Each motor has 18 of these coils, 27,000 a year, wound counter-clockwise as seen from the air gap with the output side up. The coil sits on an insulated tooth 3.1 mm wide, on a core 8.05 mm long, between 32.25 and 39.05 mm from the motor's axis; the next teeth stand 10° to either side with equal coils, and the rotor passes 3.25 mm beyond the core. Twelve coils in series must give 0.184 V s/rad in a peak field of 1.07 T, with 8 mm of active length at a 40 mm radius and a winding factor of 0.933, and stay under 1.1 ohm cold; both ends must leave at the tooth's root, toward the base.

The voltage fixes the turns: 0.184 / (2 x 12 x 0.933 x 1.07 x 0.008 x 0.040) = 24.

I wind them straight onto the tooth in enamelled copper wire, 0.45 mm bare and 0.5 mm over the enamel. At 0.52 mm pitch, thirteen places take 12 x 0.52 + 0.5 = 6.74 mm of the 6.8 mm there is. Two layers are needed. The first runs outward along the tooth and the second comes back, which brings both ends to the root. Neighbouring coils stay about 0.6 mm apart there; a third layer would touch.

The turns cross the core's ends in half-rounds that stand 2.57 mm out, 0.7 mm short of the rotor. A mean turn is 29 mm, so twelve coils take 8.4 m of wire: 0.0175 x 8.4 / 0.159 = 0.92 ohm.

CAD program (CadQuery, mm):

```python
"""Forward coil.

x runs outward along the tooth from the coil's foot, 32.28 mm from the motor's axis; z runs from the middle of the core toward the output side.
"""

import cadquery as cq

SHEET_T, SHEETS = 0.35, 23
STACK = SHEET_T * SHEETS
TOOTH_W = 2.8
COAT_T = 0.15
WIRE_D = 0.5
WIRE_PITCH = 0.52  # from turn to turn and from layer to layer
TURNS = 24  # in two layers
TAIL = 2  # where the wire's ends leave the coil


def wire_legs(hand):
    """Where the wire passes through the slots beside a tooth that lies along x, in the order of winding.

    The first layer runs out along the tooth, the second comes back, and both ends point at the base.
    """
    legs = []
    for k in range(2 * TURNS):
        layer = int(k > TURNS)
        place = (2 * TURNS + 1 - k) // 2 if layer else k // 2
        across = TOOTH_W / 2 + COAT_T + WIRE_D / 2 + layer * WIRE_PITCH
        legs.append(cq.Vector(WIRE_D / 2 + place * WIRE_PITCH, hand * (-1) ** k * across, 0))
    return legs


def make_forward_coil():
    legs, tail = wire_legs(1), cq.Vector(0, 0, -STACK / 2 - TAIL)
    start = here = legs[0] + tail
    edges = []
    for k, (leg, following) in enumerate(zip(legs, legs[1:])):
        way = cq.Vector(0, 0, (-1) ** k)
        turn = leg + way * (STACK / 2)
        edges.append(cq.Edge.makeLine(here, turn))
        here = following + way * (STACK / 2)
        edges.append(cq.Edge.makeTangentArc(turn, way, here))
    edges.append(cq.Edge.makeLine(here, legs[-1] + tail))
    path = cq.Wire.assembleEdges(edges)
    return (
        cq.Workplane("XY", origin=start.toTuple())
        .circle(WIRE_D / 2)
        .sweep(path, transition="transformed")
    )


result = make_forward_coil()
```
